Between a robot's wrist shaft and its air gripper goes a piece that centres the gripper, passes two air lines at up to 5 bar and lets the hand be removed from the front; 24 a year. On the wrist axis the shaft ends in a 42 mm flange with a 17.96 mm spigot, 1.95 mm high, two air holes at x = ±4 mm with seats for 4 x 1 O-rings, M3 threads at (±17.5, 2) and a 3 mm dowel at (-11, -11) standing out 3 mm. The gripper's base is 28 mm wide in x and 42 mm in y, with an 18 mm recess 2 mm deep, air ports at x = ±4 and M4 threads, 8 mm deep, at y = ±16. Peak torque is 1.9 N m.

The gripper's own screws enter from behind, where the shaft would cover them. So this disc stays on the gripper, and the hand comes off by two M3 screws beside the 28 mm body, which can be reached from the front.

It is 42 mm across like the flange and 5 mm thick, milled from 6061. The recess, rim and holes are cut in one set-up so that they share an axis. An 18 mm recess behind takes the shaft's spigot, and an equal spigot in front enters the gripper. The spigot stops 0.05 mm short of the recess floor, so the flanges seat first. With a seal seat 0.7 mm deep, the 1 mm rings are squeezed by a quarter.

M4 x 12 countersunk screws lie flush behind and enter the gripper by 7 mm. A 3.03 mm hole slips over the dowel, which at a radius of 15.6 mm takes 122 N at peak torque.

The part in build123d (millimetres):

```python
"""Gripper adapter. Stays on the gripper, so that a hand comes off by two screws from the front. The gripper stands on z = 0."""

from build123d import *

FLANGE_D = 42
SPIGOT_D = 18
SPIGOT_H = 2
PIN_D = 3
SLIP = 0.03
FLANGE_PIN = (-11, -11)
ADAPTER_T, ADAPTER_SCREWS, SPIGOT_TOP, PORT_SEAT = 5, [(-17.5, 2), (17.5, 2)], SPIGOT_H - 0.05, (6.1, 0.7)  # the screws fit one way round only
AIR_X = 4
AIR_D = 4.2
GRIPPER_HOLES = 32
CLEAR = {3: 3.4, 4: 4.5, 5: 5.5, 6: 6.6, 8: 9}
SUNK_HEAD = {3: 6.72, 4: 8.96, 5: 11.2, 6: 13.44, 8: 17.92}
UP = (0, 0, 1)
DOWN = (0, 0, -1)
BACK = (0, 1, 0)
PLUS_X = (1, 0, 0)
UNDER = (Align.CENTER, Align.CENTER, Align.MAX)
CUT = Mode.SUBTRACT


def at(x=0, y=0, z=0, way=UP, across=None):
    """A place whose z axis points along way: for a hole, out of the material."""
    across = across or (BACK if abs(Vector(way).normalized().X) > 0.5 else PLUS_X)
    way = Vector(way).normalized()
    return Plane((x, y, z), x_dir=Vector(across) - way * way.dot(Vector(across)), z_dir=way).location


def grid(pitch, centre=(0, 0)):
    """The corners of a hole pattern; two holes where one pitch is 0."""
    wide, deep = pitch if isinstance(pitch, tuple) else (pitch, pitch)
    return [(centre[0] + x, centre[1] + y) for y in sorted({-deep / 2, deep / 2}) for x in sorted({-wide / 2, wide / 2})]


def on(points, z=0, way=UP):
    return [at(x, y, z, way) for x, y in points]


def drill(spots, d, depth):
    with Locations(*spots):
        Cylinder(d / 2, depth, align=UNDER, mode=CUT)


def lead_in(spots, d, size=0.5):
    with Locations(*spots):
        Cone(d / 2 - size, d / 2 + size, 2 * size, align=UNDER, mode=CUT)


def countersink(spots, m, depth):
    drill(spots, CLEAR[m], depth)
    with Locations(*spots):
        Cone(m / 2, SUNK_HEAD[m] / 2, (SUNK_HEAD[m] - m) / 2, align=UNDER, mode=CUT)


def turned(points):
    """A body of revolution about z from its (radius, z) corners."""
    with BuildPart() as part:
        with BuildSketch(Plane.XZ):
            Polygon(*points, align=None)
        revolve(axis=Axis.Z)
    return part.part


def spigot_profile():
    """It stops short of its recess's floor, so that the flanges seat and the port seals are squeezed by a quarter."""
    r = SPIGOT_D / 2 - 0.02
    return [(r, 0), (r, SPIGOT_TOP - 0.4), (r - 0.4, SPIGOT_TOP)]


ports, rear = on(grid((2 * AIR_X, 0)), SPIGOT_TOP), at(z=-ADAPTER_T, way=DOWN)
with BuildPart() as adapter:
    add(turned([(0, -ADAPTER_T), (FLANGE_D / 2, -ADAPTER_T), (FLANGE_D / 2, 0), *spigot_profile(), (0, SPIGOT_TOP)]))
    drill([rear], SPIGOT_D, SPIGOT_H)
    lead_in([rear], SPIGOT_D, 0.3)
    drill(ports, AIR_D, ADAPTER_T)
    drill(ports, *PORT_SEAT)
    countersink(on(grid((0, GRIPPER_HOLES)), -ADAPTER_T, DOWN), 4, ADAPTER_T)
    drill(on(ADAPTER_SCREWS), CLEAR[3], ADAPTER_T)
    drill(on([FLANGE_PIN]), PIN_D + SLIP, ADAPTER_T)

result = adapter.part
```
